Toy robot, wheel axle. A child bolts it to a panel and pushes a wheel onto it; the wheel then spins freely and comes off under a firm pull. 400,000 a year.

Panel side:
- panel 2 or 3 mm thick with a 9.6 mm hole;
- nut 6 mm thick, thread 9 × 2 mm, 9.00 to 9.04 mm major diameter; it must clamp even the 2 mm panel and not work loose;
- tightened with a spanner whose jaw is 16.4 mm wide.

Wheel side:
- bore 15.7 mm long, 10 mm in the middle and about 10.2 mm at the ends, inside 0.3 mm chamfers; it starts 0.15 mm behind the bearing face;
- the wheel's bearing face is 12 mm from the panel, at the bottom of a dish 3.5 mm deep and 23.6 mm across, and bears only outside 15.4 mm diameter.

It carries 2.5 N along its axis. Our moulds have no unscrewing cores, and no separate retaining clip is wanted.

Stud, collars and snap are one PP moulding, split along its axis so that the thread leaves the mould without unscrewing. A slide cores it from the threaded end.

The stud is 15 mm long and its thread begins 1 mm from the seat, so the nut tightens on a 2 mm panel before the thread runs out. Two lands of its crest stand 0.1 mm tight in the nut and keep it from loosening. Ordinary moulding tolerance could use up that 0.1 mm, so the lands must be held to 9.10 to 9.19 mm across; they are then 0.06 to 0.19 mm tight. The collar at the panel is a hexagon, 16 mm across flats, for the spanner.

A round 16 mm collar carries the wheel 12 mm out. The axle is 9.8 mm at mid-length and 10 mm at its ends, following the bore so that the wheel runs close at both.

A 3.6 mm slit makes two prongs with 11 mm barbs. Passing the bore bends each by 0.5 mm over 11 mm, about 2.2 % strain. The barbs' 45° ramps let the wheel off again.

The part in CadQuery (millimetres):

```python
"""Axle pin. A stud with a hexagon for the spanner, a collar whose rim bears on a hub, and a split axle that snaps through the hub.
Origin in the middle of the face that bears on the panel, stud toward -z, axle toward +z."""

import math
import cadquery as cq

DRAFT = 1
LEAST_DRAFT = 0.6
THREAD_D, THREAD_PITCH, THREAD_DEPTH = 9, 2, 1
THREAD_FLANK, GROOVE_ROOT_W = 30, 0.4
CREST_D = THREAD_D - 0.1  # the nut's thread has the screw's form, with 0.2 of play at the flanks
LOCK_D, LOCK_W = THREAD_D + 0.1, 3
LOCK_L, LOCK_FREE = 13, 4  # from the seat, at most; two turns at the tip run free, so that a nut starts by hand, which ends the lands at 11 here
TIP_CHAMFER = 0.8
FACE_DRAFT = 1.5  # on the flat faces of pieces that part along their axis
SHANK_CORE_D = 4.2
NUT_AF = 16
NUT_CORNER_R = 0.8
NUT_REACH = (NUT_AF / 2 - NUT_CORNER_R) / math.cos(math.radians(30)) + NUT_CORNER_R  # from its axis to a corner
PIN_THREAD_L = 15
PIN_RUNOUT = 1  # the thread runs on into the hole of a 2 mm panel, so that the nut seats before the thread ends
COLLAR_D, COLLAR_T = 16, 2
HEX_COLLAR_T = 2.5  # the collar at the thread is a hexagon for the spanner
PIN_SHOULDER = 12
NECK_D = 9.6
FLUTE_L, FLUTE_W, FLUTE_RIB = 6.5, 2.4, 1.6
FLUTE_FLOOR = 2.8  # from the axis
AXLE_D, AXLE_END_D = 9.8, 10  # waisted like the drafted bore, so that a hub runs close at both ends
BARB_D, BARB_TIP_D, BARB_L = 11, 9, 3.6
BARB_LAND = 0.5
BARB_RAMP = 45  # holds a wheel on in play and lets it go under a firm pull
PRONG_GAP = 3.6
PRONG_ROOT = 5  # unslit axle inside the hub
PIN_CORE_END = PIN_SHOULDER + PRONG_ROOT - 1.2
HUB_L = 23
DISH_DEPTH = 3.5
SLEEVE_LEAD = 0.3
SLEEVE_L = HUB_L - 2 * DISH_DEPTH


def tan(degrees):
    return math.tan(math.radians(degrees))


def helical(points, z, degrees):
    """A section of (radius, height) points, swept up along the thread's helix from where that passes z."""
    path = cq.Wire.makeHelix(THREAD_PITCH, THREAD_PITCH * degrees / 360, THREAD_D / 2)
    turn = cq.Workplane("XZ").polyline(points).close().sweep(path, isFrenet=True)
    return turn.rotate((0, 0, 0), (0, 0, 1), 360 * z / THREAD_PITCH).translate((0, 0, z))


def threaded_shank(length, runout):
    """The shank from z = 0 down to its tip, with its thread and the locking lands toward +x and -x."""
    radius, root, outer = CREST_D / 2, THREAD_D / 2 - THREAD_DEPTH, LOCK_D / 2 + 0.2
    turns = math.ceil((length - runout) / THREAD_PITCH) + 1
    mouth = GROOVE_ROOT_W / 2 + (outer - root) * tan(THREAD_FLANK)
    groove = helical([(root, -GROOVE_ROOT_W / 2), (outer, -mouth), (outer, mouth), (root, GROOVE_ROOT_W / 2)], -runout - THREAD_PITCH, 360)
    dome = radius * tan(4 * FACE_DRAFT)
    shank = (
        cq.Workplane("XZ")
        .polyline([(0, 0), (0, -length), (radius - TIP_CHAMFER, dome - length), (radius, dome + TIP_CHAMFER - length), (radius, 0)])
        .close()
        .revolve(360, (0, 0, 0), (0, 1, 0))
    )
    land_l = min(LOCK_L, length - LOCK_FREE)
    lands = (
        cq.Workplane("XY")
        .circle(LOCK_D / 2)
        .extrude(-land_l)
        .intersect(cq.Workplane("XY").rect(2 * LOCK_D, LOCK_W).extrude(-land_l))
    )
    shank = shank.union(lands)
    for turn in range(turns):
        shank = shank.cut(groove.translate((0, 0, -turn * THREAD_PITCH)))
    return shank


def pin_core():
    """The hollow that runs from the pin's threaded end to just below its slit."""
    return (
        cq.Workplane("XY", origin=(0, 0, -PIN_THREAD_L))
        .circle(SHANK_CORE_D / 2)
        .extrude(PIN_THREAD_L + PIN_CORE_END, taper=LEAST_DRAFT)
    )


shank, core = threaded_shank(PIN_THREAD_L, PIN_RUNOUT), pin_core()
collar, neck, axle = COLLAR_D / 2, NECK_D / 2, AXLE_END_D / 2
cone = (collar - neck) * tan(FACE_DRAFT)
barb = PIN_SHOULDER + SLEEVE_L - SLEEVE_LEAD
crest = barb + (BARB_D / 2 - axle) / tan(BARB_RAMP)

barb_excess = (  # the barbs fade out toward the slit, where the prongs cannot give
    cq.Workplane("XY", origin=(0, 0, barb - 1))
    .circle(BARB_D)
    .slot2D(BARB_D + 0.1, AXLE_D + 0.1, 90)
    .extrude(2 * BARB_L)
)
hex_excess = (
    cq.Workplane("XY", origin=(0, 0, PIN_SHOULDER / 2))
    .circle(COLLAR_D)
    .polygon(6, NUT_AF, circumscribed=True)
    .extrude(-PIN_SHOULDER)
)

pin = (
    cq.Workplane("XZ")
    .polyline([
        (0, 0), (neck, 0), (NUT_REACH, (NUT_REACH - neck) * tan(FACE_DRAFT)), (NUT_REACH, HEX_COLLAR_T), (neck, HEX_COLLAR_T + 4 * cone),
        (neck, PIN_SHOULDER - COLLAR_T - 4 * cone), (collar, PIN_SHOULDER - COLLAR_T), (collar, PIN_SHOULDER), (axle, PIN_SHOULDER + cone),
        (AXLE_D / 2, PIN_SHOULDER + SLEEVE_L / 2), (axle, barb),
        (BARB_D / 2, crest), (BARB_D / 2, crest + BARB_LAND), (BARB_TIP_D / 2, barb + BARB_L - 4 * cone), (0, barb + BARB_L),
    ])
    .close()
    .revolve(360, (0, 0, 0), (0, 1, 0))
    .cut(barb_excess)
    .cut(hex_excess)
    .union(shank)
    .cut(core)
)

flutes = (
    cq.Workplane("YZ", origin=(FLUTE_FLOOR, 0, (HEX_COLLAR_T + PIN_SHOULDER - COLLAR_T) / 2))
    .rarray(FLUTE_W + FLUTE_RIB, 1, 2, 1)
    .placeSketch(cq.Sketch().rect(FLUTE_W, FLUTE_L).vertices().fillet(0.6))
    .extrude(neck, taper=-DRAFT)
)
slit = (
    cq.Workplane("YZ", origin=(0, 0, PIN_SHOULDER + PRONG_ROOT + HUB_L))
    .slot2D(2 * HUB_L, PRONG_GAP, 90)
    .extrude(BARB_D, taper=-DRAFT)
)
for angle in (0, 180):
    pin = pin.cut(flutes.rotate((0, 0, 0), (0, 0, 1), angle))
    pin = pin.cut(slit.rotate((0, 0, 0), (0, 0, 1), angle))

result = pin
```
